In a breaker pole a small lever holds a spring-loaded cradle and lets it fall on a fault. Coordinates are from its pivot, y toward the user, z from the housing's mid-plane.

- It turns in two 6.2 mm bores and has room between walls at z ±7.45. Poles are 18.9 mm wide.
- The cradle, 1.5 mm thick at z 0, rests its tip on the lever at (-4.0, 20.5) with 10 N.
- A bimetal's screw pushes toward -x from (8.9, 35.3); at rest it must stand clear.
- An armature's finger, slanted 40° and lying at z -7 to -4.6, pushes near (11.9, 34).
- A return spring of 3.5 mm diameter pushes up at (-7.8, 5.5).
- The falling cradle drives the lever on to 8.5°; a stop ends its travel at 9.5°.
- A window from x -12.7 to -8.3, at y 44, must then show red, and nothing before.
- A 3x3x16 mm key links neighbouring levers.
- 93,000 a year.

Latch, flag, spring seat and two push faces all move together, so one moulding carries them. Glass-filled PBT keeps the latch's edge stiff, and red material makes the flag without paint.

A 2 mm plate lies close to one wall, and posts rise from it to the parts they meet. This keeps the middle free for the cradle and lets the mould open along the pivot.

The latch bites 0.65 mm at a radius of 20.9 mm, so it releases after 1.8°. At a friction of 0.2 the bimetal needs about 10 × 0.2 × 20.9/35.3 = 1.2 N. Its push face stands 0.6 mm from the screw, so small currents do not touch the latch.

At rest the flag ends 1.5 mm beside the window, at x -6.8. A bimetal close to tripping can hold the lever just short of 1.8°, where the flag has moved 40 × sin 1.8° = 1.3 mm and is still 0.2 mm clear; if it ended only 0.5 mm beside the window, 0.8 mm of red would show too soon. At 8.5° it has moved 40 × sin 8.5° = 5.9 mm and shows in over half of the window; its top corner then reaches x -12.8, just past the window's far edge.

The shaft is 6 mm thick, with a square socket of 3.04 mm, 7.85 mm deep, in each end. The key slips in dry and turns the next lever with little play.

CAD program (FreeCAD, mm):

```python
"""Trip lever. On its plate stand the latch, the flag, the spring's paddle and the step that the bimetal's screw pushes; the armature's finger pushes the plate's toe."""

import FreeCAD as App
import Part
from FreeCAD import Vector
from math import atan2, cos, degrees, dist, radians, sin, tan

SIDES = (-1, 1)
DRAFT = 1
ROOT_R = 0.6
LOOSE_FIT = 0.15
POLE_W, CASE_WALL = 18.9, 2
ROOM_Z = POLE_W / 2 - CASE_WALL
SIDE_PLAY = 0.3
JOURNAL_END = POLE_W / 2 - SIDE_PLAY
TIE_KEY, TIE_KEY_L, TIE_KEY_PLAY = 3, 16, 0.04
CRADLE_AT = (21.7, 25)
CRADLE_T = 1.5
CRADLE_TIP_R = 35.2
CRADLE_TIP_ANGLE = 19
TRIP_AT, TRIP_SHAFT_D, TRIP_HUB_D, TRIP_PLATE_T = (59, 16), 6, 8, 2
TRIP_PLATE_Z = SIDE_PLAY + TRIP_PLATE_T - ROOM_Z
LATCH_BITE, LATCH_W, LATCH_H, LATCH_RELIEF, LATCH_SLOPE = 0.65, 3, 3.5, 0.2, 2.5
FLAG, FLAG_Z = (52.2, 54.8, 56, 57), 1  # stays beside the window until the latch lets go
PADDLE, PADDLE_Z = (49.3, 21.5, 53.3, 23.5), 2
STEP_W, STEP_Y, STEP_Z = 2.6, (49.7, 52.6), 1.2
TRIP_NECK_X, TRIP_TOE_R, TRIP_TOE_UP = 61, 0.8, 1.8
BIMETAL_X = 69.2
BIMETAL_GAP = 0.6
ADJUSTER_OUT = 1.3
ARMATURE_AT = (73.25, 29.3)
ARMATURE_T = 1.5
FINGER_Y = 49.6
FINGER_ANGLE = 40
UP = Vector(0, 0, 1)


def polar(radius, angle, about=(0, 0)):
    return about[0] + radius * cos(radians(angle)), about[1] + radius * sin(radians(angle))


def turned(point, angle, about=(0, 0)):
    """A point of a frame that stands at about and is turned by angle."""
    return polar(point[1], angle + 90, polar(point[0], angle, about))


def bearing(a, b):
    return degrees(atan2(b[1] - a[1], b[0] - a[0]))


def span(x0, y0, x1, y1):
    return [(x0, y0), (x1, y0), (x1, y1), (x0, y1)]


def outline(points, z):
    return Part.makePolygon([Vector(x, y, z) for x, y in points + points[:1]])


def drafted(points, z, amount, angle=DRAFT, upright=None):
    """A counterclockwise polygon extruded up or down Z, narrowing as it goes. The side that starts at point number upright gets no draft."""
    inset = abs(amount) * tan(radians(angle))
    insets = [0 if i == upright else inset for i in range(len(points))]
    normals = []
    for a, b in zip(points, points[1:] + points[:1]):
        length = dist(a, b)
        normals.append(((a[1] - b[1]) / length, (b[0] - a[0]) / length))
    end = []
    for i, (x, y) in enumerate(points):
        (ax, ay), (bx, by) = normals[i - 1], normals[i]
        a, b = insets[i - 1], insets[i]
        cross = ax * by - ay * bx
        end.append((x + (a * by - b * ay) / cross, y + (b * ax - a * bx) / cross))
    return Part.makeLoft([outline(points, z), outline(end, z + amount)], True, True)


LATCH_AT = polar(CRADLE_TIP_R, CRADLE_TIP_ANGLE, CRADLE_AT)
LATCH_LEAN = bearing(TRIP_AT, LATCH_AT) - 90 - LATCH_SLOPE


def seen_from(origin, at, angle=0):
    """A point in the frame that stands at origin and is turned by angle."""
    return polar(dist(origin, at), bearing(origin, at) - angle)


def journals(body, d, root):
    """The body with a moulded shaft through both halves of the case. It narrows both ways from the parting at z = root, and is cored from each end by a square socket for a dry tie key."""
    slope, floor = tan(radians(DRAFT / 2)), (POLE_W - TIE_KEY_L - SIDE_PLAY) / 2
    r = d / 2 + abs(root) * slope
    shafts = []
    for side in SIDES:
        length = abs(side * JOURNAL_END - root)
        shafts.append(Part.makeCone(r, r - length * slope, length, Vector(0, 0, root), Vector(0, 0, side)))
    body = body.multiFuse(shafts).removeSplitter()
    half = (TIE_KEY + TIE_KEY_PLAY) / 2
    for side in SIDES:
        body = body.cut(drafted(span(-half, -half, half, half), side * floor, side * (JOURNAL_END - floor), -DRAFT / 2))
    return body


def local(points):
    return [seen_from(TRIP_AT, at) for at in points]


heel = BIMETAL_X - ADJUSTER_OUT - BIMETAL_GAP
toe = turned((-ARMATURE_T / 2 - TRIP_TOE_R, TRIP_TOE_UP), FINGER_ANGLE, (ARMATURE_AT[0], FINGER_Y))
sole, instep = polar(TRIP_TOE_R, -90, toe), polar(TRIP_TOE_R, 90, toe)
stock = -(TRIP_PLATE_Z + CRADLE_T / 2) * tan(radians(DRAFT / 2))
# The latch's face slopes a little, which lightens the release; the trip spring alone outweighs what the load of a closed pole gives on that slope.
latch = [turned(at, LATCH_LEAN, LATCH_AT) for at in ((LATCH_BITE - LATCH_W, -LATCH_H), (LATCH_BITE - LATCH_RELIEF, -LATCH_H), (LATCH_BITE + stock, stock), (LATCH_BITE - LATCH_W, stock))]
step, flag, paddle = span(heel - STEP_W, STEP_Y[0], heel, STEP_Y[1]), span(*FLAG), span(*PADDLE)

# The plate: hub, web and toe. The web's side from sole to instep is buried in the toe and stays upright.
inset = TRIP_PLATE_T * tan(radians(DRAFT))
plate_bottom = TRIP_PLATE_Z - TRIP_PLATE_T
hub = Part.makeCone(TRIP_HUB_D / 2 - inset, TRIP_HUB_D / 2, TRIP_PLATE_T, Vector(0, 0, plate_bottom), UP).rotated(Vector(0, 0, 0), UP, 90)
web = [(TRIP_SHAFT_D / 2, 0)] + local([(TRIP_NECK_X, sole[1]), sole, instep, step[2], *flag[2:], flag[0], paddle[3], *paddle[:2]]) + [(-TRIP_SHAFT_D / 2, 0)]
toe_at = Vector(*seen_from(TRIP_AT, toe), plate_bottom)
toe_end = Part.makeCone(TRIP_TOE_R - inset, TRIP_TOE_R, TRIP_PLATE_T, toe_at, UP, 225).rotated(toe_at, UP, -90)
plate = hub.multiFuse([drafted(web, TRIP_PLATE_Z, -TRIP_PLATE_T, upright=2), toe_end]).removeSplitter()

posts = []
for post, top in ((latch, CRADLE_T / 2 + SIDE_PLAY), (step, STEP_Z), (flag, FLAG_Z), (paddle, PADDLE_Z)):
    posts.append(drafted(local(post), TRIP_PLATE_Z, top - TRIP_PLATE_Z, DRAFT / 2))

# keeps the plate beside the case's wall
shoulder_r, shoulder_h = TRIP_SHAFT_D / 2 + ROOT_R, ROOM_Z - LOOSE_FIT - TRIP_PLATE_Z
shoulder = Part.makeCone(shoulder_r, shoulder_r - shoulder_h * tan(radians(DRAFT / 2)), shoulder_h, Vector(0, 0, TRIP_PLATE_Z), UP)

lever = plate.multiFuse(posts + [shoulder]).removeSplitter()
lever = journals(lever, TRIP_SHAFT_D, TRIP_PLATE_Z)

result = lever
Part.show(result)
```
